One side wall of a magnet bracket; two are used, 90 apart inside. Points are (depth from the lever's front face, height over the pan).

- Sole between the cheeks: depth −1.5 to 56, 12.7 high, standing on the pan.
- Magnet yoke between them: M8 bolts at (42, 69) and (42, 113). The core's legs end in the plane of depth 56, from 59 to 123 up, and are knocked forward at each closing.
- Cross bar between them: depth 9.4 to 34.8, height 124 to 140.
- Spring lever: its foot, 3 thick, starts 45 up, and rocks on the cheeks. From 73 up it is a channel round them, with 104 between its flanks and bends that reach depth 6.2.
- An 11 mm hole in an ear under each flank, at (18.5, 65), must be locked to the cheek.
- Springs push the lever forward with up to 2 × 740 N at height 170.
- 800 a year.

Most of what this wall has to do lies in its outline, so it is cut by laser from 6.35 mm S355. Being flat, one shape serves left and right.

In front, a ledge 44.5 up lies under the lever's foot, and the edge above it, at depth 3, takes the foot's push. From 71 up the edge steps back to 7 and clears the lever's bends. The thickness puts the outer faces 102.7 apart, inside the 104 between the flanks.

At the rear, a nose 60 high stands 2 proud, at depth 56. The core's legs bear on it when the armature strikes.

The lower edge is 5 above the pan. The bracket thus stands on its sole alone, with room for a weld beneath.

An M5 thread at (18.5, 65) takes a screw whose head sits in the lever's hole and locks it.

The weakest section is at a 5 mm hole, 21 up: 740 N × 149 mm = 110 N·m, over about 2,800 mm³, is 39 MPa. The cheek is plated with the welded bracket.

The model, in build123d:

```python
"""Bracket cheek. The lever's tongue stands on its ledge and bears on its front edge; the foot of a leg of the core bears on its nose."""

import math
from build123d import *

SHEET = 3.04
PLATE = 6.35
CLEAR = {3: 3.4, 4: 4.5, 5: 5.5, 6: 6.6, 8: 9, 10: 11, 12: 13.5}  # clearance holes, ISO 273 medium
PAN_TOP = 66
SHAFT_Z = 292
MAGNET_ARM = 135
CORE_YOKE = 28
CORE_BOLT_Z = 22
KICKOUT_LEVER_Z = (73, 185)
TONGUE_Z = 45
LOCKING_AT = (18.5, 65)
CHEEK_Z = (5, 146)
CHEEK_STEP = 7
CHEEK_CROWN = 42
CHEEK_NOSE = (2, 60)
CHEEK_TIE_HOLE = (11, 21, 5)
SOLE_Y = (-1.5, 56)
RIGHT = (1, 0, 0)
SIDES = (-1, 1)
ON_FLOOR = (Align.CENTER, Align.CENTER, Align.MIN)


def sin(degrees):
    return math.sin(math.radians(degrees))


def cos(degrees):
    return math.cos(math.radians(degrees))


def outline(corners):
    """A flat face through corners (u, v), or (u, v, radius) where they are rounded."""
    points, turns, edges = [Vector(c[0], c[1]) for c in corners], [], []
    for k, (corner, point) in enumerate(zip(corners, points)):
        radius = corner[2] if len(corner) > 2 else 0
        back, on = (points[k - 1] - point).normalized(), (points[(k + 1) % len(points)] - point).normalized()
        half = back.get_angle(on) / 2
        run = radius * cos(half) / sin(half) if radius else 0
        turns.append((point + back * run, point + (back + on).normalized() * (radius / sin(half) - radius) if radius else None, point + on * run))
    for (start, middle, end), (following, _, _) in zip(turns, turns[1:] + turns[:1]):
        if middle is not None:
            edges.append(Edge.make_three_point_arc(start, middle, end))
        if (following - end).length > 1e-6:
            edges.append(Edge.make_line(end, following))
    face = Face(Wire(edges))
    return face if face.normal_at().Z > 0 else -face


def about(size, middle=0):
    return middle - size / 2, middle + size / 2


def along_x(corners, x, mode=Mode.ADD):
    """Extrudes a sketch in y, z from x[0] to x[1]."""
    extrude(Plane.YZ.offset(x[0]) * outline(corners), amount=x[1] - x[0], dir=RIGHT, mode=mode)


def facing(point, way):
    """A place at the point whose z points that way."""
    return Plane(origin=point, z_dir=way).location


def bosses(diameter, length, way, points, mode=Mode.ADD):
    with Locations(*[facing(point, way) for point in points]):
        Cylinder(diameter / 2, length, align=ON_FLOOR, mode=mode)


def holes(diameter, depth, way, points):
    bosses(diameter, depth, way, points, Mode.SUBTRACT)


(bottom, top), (proud, nose), rear, middle = CHEEK_Z, CHEEK_NOSE, SOLE_Y[1], SHAFT_Z - MAGNET_ARM - PAN_TOP
(low, high), ledge, step = about(nose, middle), TONGUE_Z - 0.5, KICKOUT_LEVER_Z[0] - 2
with BuildPart() as cheek:
    along_x([(SOLE_Y[0], bottom), (rear - proud, bottom), (rear - proud, low - proud), (rear, low), (rear, high), (CHEEK_CROWN, top, 6), (CHEEK_STEP, top, 2),
             (CHEEK_STEP, step), (SHEET, step - CHEEK_STEP), (SHEET, ledge), (SOLE_Y[0], ledge)], about(PLATE))
    holes(CLEAR[8], PLATE, RIGHT, [(-PLATE / 2, rear - CORE_YOKE / 2, middle + s * CORE_BOLT_Z) for s in SIDES])
    holes(5, PLATE, RIGHT, [(-PLATE / 2, *LOCKING_AT)])
    holes(CHEEK_TIE_HOLE[2], PLATE, RIGHT, [(-PLATE / 2, *CHEEK_TIE_HOLE[:2])])

result = cheek.part
```
